Behind each lamp opening in a robot's outer band sits a part that holds the lens in front and the lamp's circuit board behind. The band is 3 mm thick and curved about an upright axis, with an inner radius of 713.6 mm; its opening is 85 x 23, and the part sits against its inner face. The lens is a flat plate of 84.4 x 22.4 x 3 that should stand in the opening without sticking out. The board measures 100 x 30, lies 14 mm behind the band's inner face at the opening's middle, and takes two 2.9 mm tapping screws 91 apart. Rain reaches the front, and bumps shake it. With four lamps a robot, that is 240 a year.

A flat lens has to sit in a curved wall, so the part needs one curved face and one flat seat. Printing in PA12 powder makes both without a tool, and the nylon holds tapping screws.

The block is 100 x 30 x 14, the same outline as the board. Its front follows the band at a radius of 713.5, with 0.1 mm for adhesive. Over half the opening, 42.5 mm, the band falls back by 1.27 mm. The lens pocket therefore reaches 1.4 behind the band's inner face: any shallower than the curve, and the lens would lose its seat at the ends. The lens then stays behind the band's outer face everywhere, by 1.4 mm in the middle.

The light passes through an 80 x 19 window, which leaves a ledge 2.5 wide at the ends and 2 above and below to bond the lens on. Two pilot holes of 2.2, 9 deep, take the screws from behind and stop short of the front, so they open no path for water.

The model, in build123d:

```python
"""Lamp housing. The origin lies on the band's inner face at the opening's middle; z points out of the robot, and y is up."""

from build123d import *

WALL = 3                            # formed shells and band
PILOT = {2.9: 2.2, 3.5: 2.7}        # pilot holes of screws for plastics
SIDES = (1, -1)
END_R = 720
BAND_INSET = 3.4
LAMP_WINDOW = (85, 23)
LAMP_BOX = (100, 30, 14)
LAMP_PITCH = 91
LENS_SEAT = 1.3
Z = Vector(0, 0, 1)
CUT = Mode.SUBTRACT


def bores(points, way, diameter, depth):
    """Flat-ended holes that start at the points and run along way."""
    return [Solid.make_cylinder(diameter / 2, depth, Plane(origin=p, z_dir=way)) for p in points]


def rounded(width, length, radius, x=0, y=0):
    with BuildSketch(mode=Mode.PRIVATE) as s:
        with Locations((x, y)):
            RectangleRounded(width, length, radius)
    return s.sketch


BAND_IN = BAND_INSET + WALL

width, height, depth = LAMP_BOX
with BuildPart() as part:
    extrude(rounded(width, height, 3), -depth)
    with Locations((0, 0, BAND_IN - END_R)):
        Cylinder(END_R - BAND_IN - 0.1, 2 * height, rotation=(90, 0, 0), mode=Mode.INTERSECT)
    extrude(rounded(*LAMP_WINDOW, 2), -LENS_SEAT - 0.1, mode=CUT)
    extrude(rounded(LAMP_WINDOW[0] - 5, LAMP_WINDOW[1] - 4, 2), -depth, mode=CUT)
    add(bores([(sx * LAMP_PITCH / 2, 0, -depth) for sx in SIDES], Z, PILOT[2.9], 9), mode=CUT)

result = part.part
```
